A cat toy's drum hangs from its axle and must not be carried round when the motor drives the wheels with up to 5.6 mN·m; as the rest of the drum takes off about 0.2, this weight has to give at least 5.8 mN·m about the axle when held out level, with its centre 5 mm or more ahead of the axle to offset a tail behind. In mm, with x to the rear and y up from the axle and w from the middle plane, the drum leaves it a radius of 23.1 out to w ±15.5 and of 25.6 within w ±5.6, and ribs stop it at x 1.55 and y −9.35. A cell, which starts at x −14.2 and y −14, is taped on top of it at y −15, over x −15 to 1.5; 100,000 are needed a year.

The room is small, so density decides. A filled plastic of 2.5 g/cm³ would weigh 12 g here, far too little. Iron powder pressed to 6.8 g/cm³ and sintered gives 31 g from 4.6 cm³, and comes out of the die to shape.

The centre lies about 18 mm below the axle and 8 mm ahead, 20 mm away in all: 0.031 × 9.81 × 20 = 6 mN·m.

Body and keel each keep one section along the axle, which is the pressing direction. The body has a radius of 22.95 mm and is 30.8 mm wide. A keel, 11 mm wide, reaches on to 25.45 mm, where the drum is roomier and each gram counts most.

The top is flat at y −15 for the cell. In front of the cell a nose rises to y −9.5 and adds weight forward. A 1.1 mm chamfer fills the corner between them and ends short of the tape. Beside the keel it leaves the nose on a neck of 1.57 mm, where pressed powder needs 1.5 mm to fill and hold well; a 1 mm fillet would leave only 1.25 mm.

The part in CadQuery (millimetres):

```python
"""Ballast."""

import math

import cadquery as cq

SHOULDER_W = 6.9
LEDGE_W = SHOULDER_W - 1.3
BALLAST_TOP, BALLAST_NOSE, BALLAST_STEP, BALLAST_REAR = -15, -9.5, -16.25, 1.4
BALLAST_CHAMFER = 1.1  # keeps the nose's neck beside the keel over 1.5
BALLAST_R, BALLAST_W, KEEL_R, KEEL_W = 22.95, 15.4, 25.45, LEDGE_W - 0.1  # the keel reaches down into the drum's wider middle


def ballast_slab(r, w):
    nose_x = -math.sqrt(r**2 - BALLAST_NOSE**2)
    rear_y = -math.sqrt(r**2 - BALLAST_REAR**2)
    step = cq.Vector(BALLAST_STEP, BALLAST_TOP, 0)
    return (
        cq.Workplane("XY")
        .workplane(offset=-w)
        .moveTo(nose_x, BALLAST_NOSE)
        .lineTo(BALLAST_STEP, BALLAST_NOSE)
        .lineTo(BALLAST_STEP, BALLAST_TOP)  # a step for the cell
        .lineTo(BALLAST_REAR, BALLAST_TOP)
        .lineTo(BALLAST_REAR, rear_y)
        .threePointArc((-r * math.sqrt(0.5), -r * math.sqrt(0.5)), (nose_x, BALLAST_NOSE))
        .close()
        .extrude(2 * w)
        .edges("|Z")
        .filter(lambda e: (e.Center() - step).Length > 0.1)
        .fillet(0.6)
        .edges(cq.selectors.NearestToPointSelector(step.toTuple()))
        .chamfer(BALLAST_CHAMFER)
    )


ballast = ballast_slab(BALLAST_R, BALLAST_W).union(ballast_slab(KEEL_R, KEEL_W))

result = ballast
```
